Under a robotic mower, the cutter motor's cup slides up and down through the floor of the sealed chassis. A flexible cover has to close the gap between cup and chassis.

Measured down from the roof of the well in which it hangs:

- Chassis collar: 94 mm outside diameter, 5 mm long, from 0 to −5 mm.
- Cup: 86.7 mm outside diameter at its foot. The cup's foot stands on a wider shield, whose top travels from −27 to −57 mm, with −42 mm in the middle.
- The well is 136 mm across at its roof and wider below.
- The cup doesn't turn.
- Each end may be held by a cable tie 3.6 mm wide.

Wet clippings, splashes and sunlight reach it, and it must flex easily, since the owner moves the cup by hand. The mower is built 20,000 times a year.

The cover must span 27 to 57 mm, so I mould it at the middle length of 42 mm. It then moves only 15 mm either way. Two folds have sloping walls with a total length of about 66 mm. At full reach they span 46 mm between the cuffs, so they unfold rather than stretch.

EPDM suits water and sunlight. The sloping walls are 1.0 to 1.2 mm thick and bend easily. The cuffs are 2.4 mm thick, to take the ties.

Both cuffs are moulded 0.3 mm smaller in radius than what they grip: 93.4 mm for the chassis collar and 86.1 mm for the cup. The folds reach 126.8 mm across, which leaves 4.6 mm a side in the well.

It is pressed between split halves round a core. The upper cuff is the wider one, and the rubber is stripped off the core over that end.

The part in CadQuery (millimetres):

```python
"""Bellows, as moulded. Z points up from the ground, and the roof of the well is at Z = 104."""

from math import radians, tan
import cadquery as cq

CUT_Z = 40
SHIELD_Z = (CUT_Z - 4, 62)
CUP_R = 44
CUP_Z = (62, 135)
WELL_Z = 104
BELLOWS_R = (47, 61)
BELLOWS_WALL = 1.2
BELLOWS_STRETCH = 0.3


def slope(angle):
    return tan(radians(angle))


def turned(profile):
    """A body of revolution about Z through (r, z)."""
    return cq.Workplane("XZ").polyline(profile).close().revolve(360, (0, 0, 0), (0, 1, 0))


def bellows_line():
    inner, outer, low, top = BELLOWS_R[0] - BELLOWS_STRETCH, BELLOWS_R[1], SHIELD_Z[1], WELL_Z
    fold, cuff = (top - low - 12) / 4, CUP_R - (CUP_Z[1] - low) * slope(0.5) - BELLOWS_STRETCH  # the cuff grips the foot of the cup
    return [(cuff, low), (cuff, low + 5.5), (outer, low + 6 + fold), (inner + 1.5, low + 6 + 2 * fold), (outer, low + 6 + 3 * fold), (inner, top - 5.5), (inner, top)]


bellows = turned(bellows_line() + [(r + 2 * BELLOWS_WALL, z) for r, z in bellows_line()[::-1]])

result = bellows
```
